- Carries a heater relay and a mains terminal strip side by side above a steel drip tray, and takes the relay's heat down into the tray.
- Tray: flat floor, lips ending 19 mm above it. Neither device may get wet with the tray full.
- Datum: middle of the block. Relay 45 × 58, centred at x 20, screws at (20, ±24). Terminal strip 24 × 80, centred at x -30, screws at (-30, ±34).
- M4 × 40 screws go through the devices' 6 mm feet, the block and the 1 mm tray into threads below.
- The relay gives off 8 W.
- Damp air, occasional DI water.
- Two in each machine, 150 machines a year.

Heat decides the material. A solid plastic block of this size would need well over 100 K to pass 8 W. In aluminium the two side walls of a tube are enough: 90 × 2.5 mm each and 20 mm high, they drop about 2 K.

So the block is a 90 mm length of 80 × 25 × 2.5 rectangular tube in 6061-T6, sawn, drilled, tumbled, and anodised against the damp. The flat top takes the relay's base and the flat bottom spreads the heat into the tray.

The 25 mm height puts both devices 6 mm above the brim. The 80 mm width matches the terminal strip, and 90 mm covers both devices side by side. Four 4.5 holes run through both walls. The strip's pair lies close beside the side walls, which take the clamping there.

The model, in CadQuery:

```python
"""Relay block. A length of rectangular tube: keeps relay and mains terminals above the tray's brim, and spreads the relay's 8 W into the tray."""

import cadquery as cq

CLEAR = {3: 3.4, 4: 4.5, 5: 5.5, 6: 6.6, 8: 9, 12: 12.5, 16: 16.5, 20: 20.5, 25: 25.5, 30: 30.5}
SIDES = (-1, 1)
POWER_STRIP_AT = (72, 260)
RELAY_AT = (122, 260)
RELAY_SCREWS = 24
RELAY_BLOCK_AT, RELAY_BLOCK, RELAY_BLOCK_WALL = (102, 260), (90, 80), 2.5
POWER_STRIP = (6, 9, 34)
RISER_H = 25

TERMINAL_SCREWS = [(x, y + s * pitch) for (x, y), pitch in ((POWER_STRIP_AT, POWER_STRIP[2]), (RELAY_AT, RELAY_SCREWS)) for s in SIDES]

(length, width), wall = RELAY_BLOCK, RELAY_BLOCK_WALL
tube = (
    cq.Workplane("XY")
    .box(length, width, RISER_H, centered=(True, True, False))
    .faces(">Z")
    .workplane(origin=(0, 0, 0))
    .pushPoints([(x - RELAY_BLOCK_AT[0], y - RELAY_BLOCK_AT[1]) for x, y in TERMINAL_SCREWS])
    .hole(CLEAR[4])
)
bore = cq.Workplane("XY", origin=(0, 0, RISER_H / 2)).box(length, width - 2 * wall, RISER_H - 2 * wall)

result = tube.cut(bore)
```
